One piece must hold two folding blades, one at each end of a handle, both open and shut. Datum: the centre of the 2 mm pin that it rocks on, x along the handle, y toward the back.

- Blade pivots: (40.7, −5.3) and (−38.2, −4.7). The second blade's axis droops 4° when open.
- Each tang has flats 3.4 mm from its pivot and a round standing higher, by 1.2 mm at the +x end and 0.8 mm at the other. Each also has a shoulder 4.2 mm outboard of its pivot, which must find a stop.
- Shut blades rest on the inner edge at (28.7, −1.6) and (−27.3, −0.3). Their cutting edges lie below y = −3.1.
- At rest the back is flush with the handle: y = 2.3, 3.3 and 0.9 at x = −32, 1.5 and 35.
- The layer is 2.15 mm thick.
- Each pin is 0.1 mm slimmer than its holes, in the piece, the tangs and the handle's liners.

Each tang should feel about 65 N at rest. A hard cut pushes 300 N along the piece. Make 60,000 a year.

Because the two tangs press at opposite ends, each can be the other's abutment, and one pin is enough. I blank the piece from tempered spring steel strip, 2.15 mm thick. The 2.1 mm hole is then drilled with carbide: it is narrower than the strip is thick, and so slim a punch would break in tempered steel.

It is drawn in its free shape. Each tip lies 0.7 mm inside its rest, so pinning the blades under it makes the preload; the pins' play takes up to 0.2 mm of this. The bow follows the curve in which the arms bend, and the back therefore comes up nearly flush. The arms taper from about 5.8 mm deep at the pin to under 3 mm near the tips, which spreads the bending along them. Under the hole 1.45 mm of steel remains; the shut edges leave little room for more.

Each tip ends in a 1.3 mm face that meets the blade's shoulder, relieved by 0.25 mm below so that contact stays high, away from the pivot. The corner under it has a 0.5 mm radius, over which the tang rides.

The model, in FreeCAD:

```python
"""Double spring. One tip bears on the blade at the head end (+x), one on that at the cap end; each is the other's abutment.

The origin is the middle of the handle; the pin, which is the brief's datum, stands at CENTRE.
"""

from math import cos, radians, sin, tan
import FreeCAD as App
import Part
from FreeCAD import Vector

STEP = 6.7
BACK = (5.1, 6.0, 6.6, 7.1, 7.4, 7.6, 7.7, 7.6, 7.3, 6.7, 6.0, 5.5, 5.2, 5.2, 5.2)
STATIONS = [STEP * (i - len(BACK) // 2) for i in range(len(BACK))]
SEAM = 33.6
SPRING_T = 2.15
HEAD, CAP, CAP_TILT = Vector(39.2, -1, 0), Vector(-39.7, -0.4, 0), 4  # the pivots
CENTRE = Vector(-1.5, 4.3, 0)
PIN_HOLE = 2.1
FLAT = 3.4
RELIEF = 2
SHOULDER = 4.2
SPINE = 6.2
DOUBLE = dict(
    inner=((-29, 4.0), (-22, 3.7), (-15, 3.3), (-8, 2.6), (-1.5, 1.8), (6, 2.4), (13, 2.5), (20, 2.4), (28, 2.7)),
    bow={1: 0.7, -1: 0.7},
    power=2,
)
SEAT = 3.5
BUTT, UNDERCUT, TIP_R = 1.3, 0.25, 0.5  # the face of the tip that meets the shoulder, and the relief under it
PIVOTS = {1: HEAD, -1: CAP}


def slope(angle):
    return tan(radians(angle))


def turned(point, angle, about=Vector(0, 0, 0)):
    """The point turned about another in the XY plane, by an angle in radians."""
    arm = point - about
    return about + Vector(
        arm.x * cos(angle) - arm.y * sin(angle),
        arm.x * sin(angle) + arm.y * cos(angle),
        0,
    )


def shoulder(y):
    """A point of the shoulder. It stands square to the back flat, so that the spring's tip drops past it freely."""
    return SHOULDER - (SPINE - y) * slope(RELIEF), y


def bowed(point, s):
    """Where a point of the fitted spring lies in the free one."""
    run = point.x - CENTRE.x
    if not run:
        return point
    end = 1 if run > 0 else -1
    power = s["power"]
    fall = s["bow"][end] * (run / (PIVOTS[end].x - CENTRE.x)) ** power
    return turned(point, -power * fall / run, CENTRE + Vector(run - run / power, 0, 0))


def spline(points):
    curve = Part.BSplineCurve()
    curve.interpolate(points)
    return curve.toShape()


def spring_blank(s):
    """Fitted, its back is the handle's, and each tip has a butt for the shoulder and a seat for the tang."""
    corners = ((SHOULDER, SPINE), shoulder(SPINE - BUTT), (SHOULDER - UNDERCUT, FLAT), (-SEAT, FLAT))
    tips = [
        [PIVOTS[end] + turned(Vector(end * x, y, 0), radians(CAP_TILT * (end < 0))) for x, y in corners]
        for end in (-1, 1)
    ]
    back = [Vector(x, y, 0) for x, y in zip(STATIONS, BACK) if abs(x) <= SEAM]
    inner = [Vector(x, y, 0) for x, y in s["inner"]]
    cap, head, back, inner = (
        [bowed(p, s) for p in points] for points in (*tips, back, inner)
    )
    outline = Part.Wire([
        spline([cap[0], *back, head[0]]),
        *Part.makePolygon(head).Edges,
        spline([head[-1], *reversed(inner), cap[-1]]),
        *Part.makePolygon(cap[::-1]).Edges,
    ])
    blank = Part.Face(outline).extrude(Vector(0, 0, SPRING_T))
    blank.translate(Vector(0, 0, -SPRING_T / 2))
    edges = [
        e for e in blank.Edges
        if any(e.CenterOfMass.distanceToPoint(p) < 1e-4 for p in (head[-2], cap[-2]))
    ]
    return blank.makeFillet(TIP_R, edges)


pin_hole = Part.makeCylinder(PIN_HOLE / 2, 2 * SPRING_T, CENTRE - Vector(0, 0, SPRING_T))
result = spring_blank(DOUBLE).cut(pin_hole)
Part.show(result)
```
